One part joins a press brake's pump, valves and cylinders on top of the oil tank. Positions are in mm (right, rear) from the middle of its foot.

- On top, at the middle: an ISO 4401 size 10 valve, spool front to rear.
- Pipes from above: pump G1/2 (105, 50); return G3/4 (−105, 50); port A to the cylinder caps, G1/2 (±145, 10); port B to the pilots, G1/4 (±110, −10); rod sides G1/2 (±75, −60).
- Three size 10 cartridges side by side between port B and the rod sides, reached from the front.
- A relief cartridge on the pump line, draining into the tank at (150, 50).
- A G1/4 gauge outlet from the caps, on the left.
- M10 threads in the tank top at (±130, −35) and (±70, 30).
- 225 bar, 46 L/min.
- Room: 480 × 200.
- 150 a year; no foundry.

Without a foundry, the passages have to be straight drillings in a solid block. I use C45, milled to 340 × 160 × 140 mm, with the top ground for the valve's O-rings.

The lines lie at different heights so that they cross without meeting. Pump and return are 110 mm up, the caps' line 70 mm, and the lines for port B and the rod sides 30 mm. Pump and return share one axis, drilled from opposite ends, and 15 mm of steel stays between their tips.

The three cartridges stand in a row along the front. The rod line runs 20 mm behind that face, where it meets all three side ports. Their noses open into the line of port B. Two drillings thus connect three valves.

The long main lines are at least 11 mm in diameter: 46 L/min through 95 mm² is 8 m/s. The short drillings to the valves are 10 mm, which makes 9.8 m/s. The relief valve sits in the right end of the pump line, and its drain goes straight down through the foot. Open ends that serve no fitting are plugged.

The model, in build123d:

```python
"""Manifold."""

import math
from build123d import *

SIDES = (-1, 1)  # left, right
UP = (0, 0, 1)
DOWN = (0, 0, -1)
FRONT = (0, -1, 0)
BACK = (0, 1, 0)
LEFT = (-1, 0, 0)
LOW = (Align.CENTER, Align.CENTER, Align.MIN)
CUT = Mode.SUBTRACT
PITCH = {2.5: 0.45, 3: 0.5, 4: 0.7, 5: 0.8, 6: 1, 8: 1.25, 10: 1.5, 12: 1.75, 16: 2, 20: 2.5, 24: 3, 30: 3.5}
CLEAR = {3: 3.4, 4: 4.5, 5: 5.5, 6: 6.6, 8: 9, 10: 11, 12: 13.5, 16: 17.5, 24: 26, 30: 32}
HEAD = {2.5: 4.5, 3: 5.5, 4: 7, 5: 8.5, 6: 10, 8: 13, 10: 16, 12: 18, 16: 24, 24: 36}
G_1_4 = (13.16, 1.337)
G_1_2 = (20.96, 1.814)
G_3_4 = (26.44, 1.814)
MAIN_VALVE_PORTS = [[0, 16.7], [-10.3, 1.6], [-23.8, -9.5], [10.3, 1.6], [23.8, -9.5]]  # ports' middles, x and y
MAIN_VALVE_BOLTS = [[-27, 23], [27, 23], [27, -23], [-27, -23]]  # bolts M6, x and y
MANIFOLD = (340, 160, 140)
MANIFOLD_SCREWS = [(s * x, y) for x, y in ((130, -35), (70, 30)) for s in SIDES]
VALVE_P, VALVE_A, VALVE_T, VALVE_B = [(y, -x) for x, y in MAIN_VALVE_PORTS[:4]]  # ISO 4401 NG10, its spool along y
VALVE_SCREWS = [(y, -x) for x, y in MAIN_VALVE_BOLTS]
SUPPLY_GALLERY, CAP_GALLERY, PILOT_GALLERY, ROD_GALLERY, GALLERY_D = (50, 110), (VALVE_A[1], 70), (VALVE_B[1], 30), (-60, 30), 11
CAP_PORT_X, PILOT_PORT_X, ROD_LINE_X, SUPPLY_PORT_X, CARTRIDGE_X = 145, 110, 75, 105, (-45, 0, 45)
CAVITY, CAVITY_SPOT, CAVITY_THREAD_L = (22.23, 1.814), (34, 2), 14  # 7/8-14 UNF, size 10 two-way; its spot face, from which the depths count
CAVITY_SEAT, CAVITY_LEAD = (23.9, 2.5, 15), (2.5, 20)  # the O-ring's seat (ISO 11926): diameter, depth, angle; the nose seal's lead-in: length, angle
CAVITY_CHAMBER = 20.5
CAVITY_NOSE = (15.87, 24, 34)
CAVITY_TAPERS = [[(CAVITY_SEAT[0] / 2 - z * math.tan(math.radians(CAVITY_SEAT[2])), z) for z in (0, CAVITY_SEAT[1])],
                 [(CAVITY_NOSE[0] / 2 + z * math.tan(math.radians(CAVITY_LEAD[1])), CAVITY_NOSE[1] - z) for z in (CAVITY_LEAD[0], 0)]]
RELIEF_DRAIN = (MANIFOLD[0] / 2 - 20, SUPPLY_GALLERY[0])


def on(points, out, across=None):
    """Places at the points, with z along out and x along across."""
    return [Location(Plane(origin=p, z_dir=out, x_dir=across)) for p in points]


def rods(points, way, d, length, mode=Mode.ADD):
    with Locations(*on(points, way)):
        Cylinder(d / 2, length, align=LOW, mode=mode)


def drilled(points, way, d, depth):
    rods(points, way, d, depth, CUT)


def cleared(points, way, m, depth, sunk=0):
    """Clearance holes for screws of size m, counterbored by sunk."""
    drilled(points, way, CLEAR[m], depth)
    if sunk:
        drilled(points, way, HEAD[m] + (2 if m > 6 else 1), sunk)


def tapped(points, way, m, depth):
    """Blind tapped holes; the core drill goes three pitches further."""
    drilled(points, way, m, depth)
    drilled(points, way, m - PITCH[m], depth + 3 * PITCH[m])


def pointed(points, way, d, depth):
    """Drillings that end in the drill's point."""
    with BuildPart(mode=Mode.PRIVATE) as drill:
        turned([(0, 0), (d / 2, 0), (d / 2, depth), (0, depth + 0.3 * d)])
    add([place * drill.part for place in on(points, way)], mode=CUT)


def outline(corners):
    """A face from corners (u, v), or (u, v, radius) where one is rounded."""
    with BuildSketch(mode=Mode.PRIVATE) as shape:
        with BuildLine():
            Polyline(*[c[:2] for c in corners], close=True)
        make_face()
        for u, v, radius in [c for c in corners if len(c) == 3]:
            fillet(shape.vertices().sort_by_distance((u, v, 0))[0], radius)
    return shape.sketch


def turned(profile, mode=Mode.ADD, start=0, sweep=360):
    """Revolves corners (r, z) about z."""
    revolve(Rot(0, 0, start) * (Plane.XZ * outline(profile)), axis=Axis.Z, revolution_arc=sweep, mode=mode)


def port(point, way, pipe_thread, d, depth):
    drilled([point], way, pipe_thread[0], 16)
    pointed([point], way, d, depth)


def cavity(point, way, d, depth):
    """For a cartridge: spot face, tapered O-ring seat, thread, chamber, lead-in and nose bore, which opens into a drilling of d."""
    (spot, sunk), (seat, lead), (nose, _, floor) = CAVITY_SPOT, CAVITY_TAPERS, CAVITY_NOSE
    major, chamber = CAVITY[0] / 2, CAVITY_CHAMBER / 2
    with BuildPart(mode=Mode.PRIVATE) as form:
        turned([(0, -sunk), (spot / 2, -sunk), (spot / 2, 0), *seat, (major, sum(seat[1]) - major), (major, CAVITY_THREAD_L), (chamber, CAVITY_THREAD_L),
                (chamber, lead[0][1]), *lead, (nose / 2, floor), (0, floor)])
    add(on([point], way)[0] * Pos(0, 0, sunk) * form.part, mode=CUT)
    pointed([point], way, d, depth)


(length, width, top), d = MANIFOLD, GALLERY_D
with BuildPart() as manifold:
    Box(*MANIFOLD, align=LOW)
    for (x, y), (_, z) in zip((VALVE_P, VALVE_T, VALVE_A, VALVE_B), (SUPPLY_GALLERY, SUPPLY_GALLERY, CAP_GALLERY, PILOT_GALLERY)):
        pointed([(x, y, top)], DOWN, d - 1, top - z + 1)
    for s, (x, y), line in ((1, VALVE_P, G_1_2), (-1, VALVE_T, G_3_4)):  # pressure on the right, return on the left
        port((x, width / 2, SUPPLY_GALLERY[1]), FRONT, G_1_4, d, width / 2 - y + 4)
        port((s * length / 2, *SUPPLY_GALLERY), (-s, 0, 0), G_1_4, d + 0.8, length / 2 - s * x + 2)
        port((s * SUPPLY_PORT_X, SUPPLY_GALLERY[0], top), DOWN, line, 14, top - SUPPLY_GALLERY[1] + 2)
    for (y, z), x, line, bore in ((CAP_GALLERY, CAP_PORT_X, G_1_2, 12), (PILOT_GALLERY, PILOT_PORT_X, G_1_4, 7), (ROD_GALLERY, ROD_LINE_X, G_1_2, 12)):
        drilled([(length / 2, y, z)], LEFT, d, length)
        for s in SIDES:
            drilled([(s * length / 2, y, z)], (-s, 0, 0), G_1_4[0], 16)
            port((s * x, y, top), DOWN, line, bore, top - z + 2)
    for x in CARTRIDGE_X:
        cavity((x, -width / 2, ROD_GALLERY[1]), BACK, 10, width / 2 + PILOT_GALLERY[0] + 2)
    cavity((length / 2, *SUPPLY_GALLERY), LEFT, 10, 40)
    pointed([(*RELIEF_DRAIN, 0)], UP, 9, SUPPLY_GALLERY[1])
    drilled([(*RELIEF_DRAIN, 0)], UP, 21, 2)
    tapped([(x, y, top) for x, y in VALVE_SCREWS], DOWN, 6, 12)
    cleared([(x, y, top) for x, y in MANIFOLD_SCREWS], DOWN, 10, top, 11)

result = manifold.part
```
